The upper end of a doner spit is steadied by an 18 mm upright pin, which staff raise by 50 mm to load a cone and lock again with an M6 × 8 thumb screw from the front. This part holds that pin at the end of a horizontal arm, a tube of 30 mm outside and 24 mm inside diameter. Measured from where the spit's axis crosses the arm's, the tube ends 15 mm to the rear. The knife can press the spit's tip backward with 400 N, 27 mm below the arm's axis. It stands above gas burners and over food; 200 are made yearly.

A solid round end piece carries the arm's outline on and gives the pin a long guide, without a separate bracket. It is turned from 30 mm stainless 304 bar, which suits the heat and the food below.

The side load makes a moment of 400 × 27 = 10,800 N·mm at the arm's axis. The pin's 18 mm cross bore runs through the full 30 mm of the bar to take it, with 6 mm of metal left on each side. The bore is reamed so that the pin slides without much shake.

At the rear a 23.8 mm spigot, 10 mm long, centres the boss in the tube for welding. At the front the body ends 15 mm from the axis. That leaves 6 mm of M6 thread in front of the pin, one full diameter, so the screw's tip bears straight on the pin. The front edge is chamfered by 2 mm.

The part in CadQuery (millimetres):

```python
"""Top boss. The origin is where the spit's axis crosses the arm's; z runs level along the arm to the rear, and the upright pin lies along y."""

import cadquery as cq

TOP_ARM_D = 30
TOP_ARM_WALL = 3
TOP_ARM_END = 15
TOP_PIN_D = 18
TOP_BOSS_NOSE = 15

r, spigot = TOP_ARM_D / 2, TOP_ARM_D / 2 - TOP_ARM_WALL - 0.1

boss = (
    cq.Workplane("XZ")
    .polyline([
        (0, -TOP_BOSS_NOSE),
        (r - 2, -TOP_BOSS_NOSE),
        (r, 2 - TOP_BOSS_NOSE),
        (r, TOP_ARM_END),
        (spigot, TOP_ARM_END),
        (spigot, TOP_ARM_END + 9),
        (spigot - 1, TOP_ARM_END + 10),
        (0, TOP_ARM_END + 10),
    ])
    .close()
    .revolve(360, (0, 0, 0), (0, 1, 0))
)
boss = boss.cut(cq.Workplane("XZ").circle(TOP_PIN_D / 2).extrude(TOP_ARM_D, both=True))
boss = boss.cut(cq.Workplane("XY", origin=(0, 0, -TOP_BOSS_NOSE)).circle(6 / 2).extrude(TOP_BOSS_NOSE))

result = boss
```
